A toothed belt at the end of a travelling beam needs a cover against fingers and glaze mist. The belt runs on a motor plate 100 mm wide and 146 mm tall, and the pulleys and their screws stand up to 23.2 mm off its face. Two pillars with M4 threads in their ends stand 33 mm to each side of the plate's middle line, 66 mm above its lower edge; their length can suit the cover. The plate's outer face is 390 mm from a turntable's axis, and the turntable's rod frame sweeps round at a radius of 444 mm, which must stay at least 20 mm clear of the cover. The cover comes off for belt changes. Twenty a year are needed.

Depth is the tight dimension. The cover must clear 23.2 mm of pulleys, while its corners, 50 mm off the middle line, must stay within 424 mm of the turntable's axis. That allows about 31 mm. At 26 mm deep in 1.5 mm sheet, the inside is 24.5 mm, so the pulley screw has 1.3 mm of room. The outer corners reach 419 mm, which leaves 25 mm to the sweeping frame.

The shape is a shallow pan, 100 × 146 mm like the plate, with all four sides folded. Its rim meets the plate all the way round. Sides that stopped where the folds begin, 3 mm short of each corner, would leave a slot 2.1 mm wide from face to rim. That would keep fingers out, but let glaze mist in. So each side runs on by 1.5 mm at both ends, where its inner edge meets its neighbour's, and the four corners are welded tight and dressed to the folds' outside radius of 3 mm. Two 4.5 mm holes in the face match the pillars, so two screws free it.

Stainless sheet stands the glaze and stays stiff at this thickness. Laser cutting and folding need no tools of their own for 20 a year. Once its corners are welded, the part is tumbled to take off sharp edges, then painted.

The model, in build123d:

```python
"""Y belt case.

The origin is the middle of the cover's outer face, y points up, and the rim that meets the plate is at z = 26.
The heights in Y_CASE and case_posts run downward, so the plate's lower edge is at 72 there, and at y = -73 in the model.
"""

from build123d import *

RIGHT, BACK, UP = Vector(1, 0, 0), Vector(0, 1, 0), Vector(0, 0, 1)
LEFT, FRONT, DOWN = -RIGHT, -BACK, -UP
CUT = Mode.SUBTRACT
ON_BASE = (Align.CENTER, Align.CENTER, Align.MIN)
CLEAR = {3: 3.4, 4: 4.5, 5: 5.5, 6: 6.6, 8: 9, 10: 11}
MODULE_W = 100
SCREW_Z = 46
PLATE_T = 12
CASE_H = 40
LOW_CASE_H = 26
CASE_T = 1.5
SPACER_OFF = 33
BACK_CENTRES = 80


def at(point, way, x=None):
    """The place at a point whose z axis runs along way."""
    return Plane(origin=point, z_dir=way, x_dir=x).location


def each(points, way):
    return [at(p, way) for p in points]


def grid(xs, ys, zs):
    return [(x, y, z) for x in xs for y in ys for z in zs]


def both(pitch, middle=0):
    return (middle - pitch / 2, middle + pitch / 2)


def seen_from(place, points):
    return [(place.inverse() * Pos(p)).position for p in points]


BACK_MOTOR = (0, SCREW_Z - BACK_CENTRES)


def block(xs, ys, zs, mode=Mode.ADD):
    with Locations((sum(xs) / 2, sum(ys) / 2, sum(zs) / 2)):
        Box(xs[1] - xs[0], ys[1] - ys[0], zs[1] - zs[0], mode=mode)


def boss(d, points, way, length, mode=Mode.ADD):
    with Locations(*each(points, way)):
        Cylinder(d / 2, length, align=ON_BASE, mode=mode)


def bore(d, points, way, depth):
    boss(d, points, way, depth, CUT)


def folded_pan(length, width, t, height, sides=(RIGHT, BACK, LEFT, FRONT)):
    """Sheet on z = 0 with flanges folded up at an inside radius of one thickness, and welded where they meet; sizes are outside."""
    def edge(side, size):
        return size / 2 - 2 * t * (side in sides)
    xs, ys = (-edge(LEFT, length), edge(RIGHT, length)), (-edge(FRONT, width), edge(BACK, width))
    block(xs, ys, (0, t))
    for side in sides:
        root = Vector(xs[side.X > 0], sum(ys) / 2, 0) if side.X else Vector(sum(xs) / 2, ys[side.Y > 0], 0)
        span = ys[1] - ys[0] if side.X else xs[1] - xs[0]
        with BuildSketch(Plane(root, x_dir=side, z_dir=side.cross(UP))) as section:
            with Locations((0, 2 * t)):
                Circle(2 * t)
                Circle(t, mode=CUT)
                Rectangle(2 * t, 2 * t, align=(Align.MIN, Align.MAX), mode=Mode.INTERSECT)
            with Locations((t, 2 * t)):
                Rectangle(t, height - 2 * t, align=(Align.MIN, Align.MIN))
        extrude(section.sketch, span / 2, both=True)
        if side.cross(UP) in sides:  # the welded corner to the next side, dressed to the folds' outside radius
            end = side.cross(UP) * (span / 2)
            revolve(Pos(end) * section.sketch, Axis(root + end, DOWN), revolution_arc=90)


def case_posts(motor):
    y, z = motor[0] / 2, (motor[1] + SCREW_Z) / 2
    return grid([PLATE_T], [y], both(2 * SPACER_OFF, z)) if motor[0] else grid([PLATE_T], both(2 * SPACER_OFF), [z])


Y_CASE = (both(MODULE_W), (-74, 72))


def case_place(case, height=CASE_H):
    return at((PLATE_T + height, sum(case[0]) / 2, sum(case[1]) / 2), LEFT, BACK)


case = Y_CASE
motor = BACK_MOTOR
height = LOW_CASE_H

with BuildPart() as cover:
    folded_pan(case[0][1] - case[0][0], case[1][1] - case[1][0], CASE_T, height)
    bore(CLEAR[4], seen_from(case_place(case, height), case_posts(motor)), DOWN, height)

result = cover.part
```
